On a small outdoor robot this wheel passes a gearmotor's torque, 0.7 N m at peak, to a rubber belt with twelve PJ ribs (ISO 9982, 2.34 mm pitch), which must run at 0.28 m/s or faster at 130 rpm. Measured along the shaft from the side plate's outer face, the motor's 12 mm boss ends at 3 mm; its 6 mm shaft, with a flat 0.5 mm deep from 6 mm onward, ends at 18 mm; the 28.1 mm wide belt is centred at 20 mm; and a fixed 5 mm journal, its tip at 20 mm and its shoulder at 25.3 mm, reaches in from an outer plate at 38 mm and carries a sealed 5 × 16 × 5 mm bearing. The belt loads the wheel with 66 N across the axis, of which the gearbox should bear no more than 10 N; sun, dust and water reach it, and 40 are needed a year.

A 45 mm tread puts the middle of the belt's 1.5 mm back at 23.25 mm radius, which gives 0.32 m/s. The wheel is turned from 6061-T6, because a press fit and a small thread hold better in warm aluminium than in plastic. Tumbling takes off the burrs.

Twelve grooves, 2.1 mm deep, take up 27.7 mm of the 30 mm width.

A recess 10 mm deep brings the bearing's middle to 22.5 mm, so the gearbox bears 66 × 2.5 / 22.5 = 7 N. A bearing flush with the outer face would leave it 25 N. The seat is 15.99 mm, and a 14 mm relief keeps the shoulder off the inner ring.

An M4 set screw presses on the shaft's flat. Its thread ends at 11 mm radius. Above that are a clearance hole and an 8.5 mm countersink, which leaves no sharp edge under the belt but interrupts a few grooves.

The hub stops 0.5 mm short of the motor's boss.

CAD program (build123d, mm):

```python
"""Drive wheel. z = 0 is its inner face without the hub, 5 mm from the side plate's outer face; z points away from the motor."""

from math import radians, tan
from build123d import *

UP = (Align.CENTER, Align.CENTER, Align.MIN)
DOWN = (Align.CENTER, Align.CENTER, Align.MAX)
CLEAR = {2: 2.4, 3: 3.4, 4: 4.5, 5: 5.5}  # ISO 273 medium
LEAD_IN = 0.3  # chamfer on the bearing's seat and the bore's hub end
RIBS = 12
RIB_PITCH = 2.34
RIB_ANGLE = 40
GROOVE_DEPTH, GROOVE_ROOT = 2.1, 0.4  # ISO 9982 PJ grooves
WHEEL_W = 30
WHEEL_EDGE = 1
DRIVE_D, DRIVE_RECESS_D, DRIVE_RECESS, HUB_D, HUB_L = 45, 37, 10, 14, 1.5
ROLLER_BEARING = (5, 16, 5, 8.5)
METAL_PRESS = 0.01
SHAFT_PLAY = 0.02
RELIEF_D, RELIEF_DEPTH = 14, 1  # under a bearing, so that the shoulder touches its outer ring only
SET_SCREW_GROOVE, SET_SCREW_SEAT_R, SET_SCREW_MOUTH = 2, 11, 8.5  # the groove that it lies in; where its thread begins; countersink
SHAFT_D = 6


def end_edges(part, radius):
    """The round edges of that radius on the two end faces."""
    rims = part.edges().filter_by(GeomType.CIRCLE).group_by(Axis.Z)
    return [e for e in rims[0] + rims[-1] if abs(e.radius - radius) < 1e-3]


GROOVES = [WHEEL_W / 2 + (k - (RIBS - 1) / 2) * RIB_PITCH for k in range(RIBS)]  # from a wheel's face


def vee(depth):
    """The section of a groove, or of the rib in it, from the tread at x = 0 down to that depth."""
    mouth, root = (GROOVE_ROOT / 2 + (GROOVE_DEPTH - d) * tan(radians(RIB_ANGLE / 2)) for d in (0, depth))
    return (0, -mouth), (0, mouth), (-depth, root), (-depth, -root)


def tread(diameter):
    """A wheel's solid blank, with round edges and a groove for each rib."""
    with BuildPart() as blank:
        with BuildSketch(Plane.XZ) as profile:
            Rectangle(diameter / 2, WHEEL_W, align=(Align.MIN, Align.MIN))
            fillet(profile.vertices().group_by(Axis.X)[-1], WHEEL_EDGE)
            with Locations(*[(diameter / 2, z) for z in GROOVES]):
                Polygon(*vee(GROOVE_DEPTH), align=None, mode=Mode.SUBTRACT)
        revolve(axis=Axis.Z)
    return blank.part


blank, seat, floor = tread(DRIVE_D), (ROLLER_BEARING[1] - METAL_PRESS) / 2, WHEEL_W - DRIVE_RECESS
with BuildPart() as wheel:
    add(blank)
    Cylinder(HUB_D / 2, HUB_L, align=DOWN)
    with Locations((0, 0, WHEEL_W)):
        Cylinder(DRIVE_RECESS_D / 2, DRIVE_RECESS, align=DOWN, mode=Mode.SUBTRACT)
    with Locations((0, 0, floor)):
        Cylinder(seat, ROLLER_BEARING[2], align=DOWN, mode=Mode.SUBTRACT)
        Cone(seat, seat + LEAD_IN, LEAD_IN, align=DOWN, mode=Mode.SUBTRACT)
        Cylinder(RELIEF_D / 2, ROLLER_BEARING[2] + RELIEF_DEPTH, align=DOWN, mode=Mode.SUBTRACT)
    Hole((SHAFT_D + SHAFT_PLAY) / 2)
    chamfer(end_edges(wheel, (SHAFT_D + SHAFT_PLAY) / 2), LEAD_IN)
    with Locations(Plane.YZ.shift_origin((0, 0, GROOVES[SET_SCREW_GROOVE]))):  # set screw on the shaft's flat
        Cylinder(4 / 2, SET_SCREW_SEAT_R, align=UP, mode=Mode.SUBTRACT)
        with Locations((0, 0, DRIVE_D / 2)):
            CounterSinkHole(CLEAR[4] / 2, SET_SCREW_MOUTH / 2, DRIVE_D / 2 - SET_SCREW_SEAT_R, 90)

result = wheel.part
```
